Five small grippers must sit in an exact row under a beam, and each must come off alone.
- Datum: the beam's lower face, y along the row. The beam has a central slot that takes M5 nuts anywhere, and two 3 mm dowels at x = 8.4, y = ±36, standing 2.3 mm out.
- Grippers stand at y = 0, ±42 and ±84. Each has a 40 × 34 mm flat foot with a 6 mm centre pin that stands 9 mm out.
- Four M3 screws on a 24 mm square come through each foot and end in a loose nut plate, 35.5 × 32 × 3 mm, with a 6.6 mm centre hole that lets the pin through. The plate must not turn while they are tightened.
- The whole stack should stay low: 15 mm at most between beam and feet.
- Yearly need: 3,000.

A C-shaped channel holds the nut plates captive and lets them slide in from the end, so I saw the rail from an extruded 6063-T6 profile, 40 × 9 mm and 204 long. The inside is 36 mm wide, which stops a 35.5 mm plate from turning, and 4 mm high.

The 29 mm mouth clears the M3 screws by 1 mm and leaves lips that the plate overlaps by about 3 mm a side. Each lip is only 2 mm thick, but plate and foot pinch it from both sides, so tightening doesn't bend it.

Position comes from holes, not the channel. Five 6.04 mm holes at 42 mm pitch take the pins. One 3.04 mm hole and one slot of that width along the row fit the beam's dowels, so small errors in their spacing don't jam. All are made in one set-up. Two M5 screws at y = ±63 go through the 3 mm back, where their heads fit between neighbouring nut plates.

The part in build123d (millimetres):

```python
"""Rail, drawn upside down: z = 0 lies on the beam's lower face, and +z points down to the grippers."""

from build123d import *

FIT = 0.02
DOWEL = 3
BEAM_LENGTH = 200
CAP_T = 2
BEAM_DOWEL = (8.4, 36)
DOWEL_HOLE = DOWEL + 2 * FIT
RAIL_WIDTH, RAIL_HEIGHT, RAIL_BACK, RAIL_WALL, RAIL_MOUTH, RAIL_SCREW_Y = 40, 9, 3, 2, 29, 63
DOWEL_SLOT = 5  # the rail's second dowel lies in a slot along the row
STATIONS, STATION_PITCH = 5, 42
STATION_PIN = 6
CLEARANCE = {2: 2.4, 3: 3.4, 4: 4.5, 5: 5.5, 6: 6.6}
CUT = Mode.SUBTRACT


def beam_dowels(z=0):
    return [Pos(BEAM_DOWEL[0], side * BEAM_DOWEL[1], z) for side in (-1, 1)]


def dowel_slot():
    with BuildSketch(beam_dowels()[1]) as slot:
        SlotOverall(DOWEL_SLOT, DOWEL_HOLE, rotation=90)
    return slot.sketch


with BuildPart() as rail:
    with BuildSketch(Plane.XZ):
        Rectangle(RAIL_WIDTH, RAIL_HEIGHT, align=(Align.CENTER, Align.MIN))
        with Locations((0, RAIL_BACK)):
            Rectangle(RAIL_WIDTH - 2 * RAIL_WALL, RAIL_HEIGHT - RAIL_BACK - RAIL_WALL, align=(Align.CENTER, Align.MIN), mode=CUT)
            Rectangle(RAIL_MOUTH, RAIL_HEIGHT, align=(Align.CENTER, Align.MIN), mode=CUT)
    extrude(amount=BEAM_LENGTH / 2 + CAP_T, both=True)
    with GridLocations(1, 2 * RAIL_SCREW_Y, 1, 2):
        Hole(CLEARANCE[5] / 2)
    with Locations(beam_dowels()[0]):
        Hole(DOWEL_HOLE / 2)
    extrude(dowel_slot(), amount=RAIL_BACK, mode=CUT)
    with GridLocations(1, STATION_PITCH, 1, STATIONS):
        Hole(STATION_PIN / 2 + FIT)

result = rail.part
```
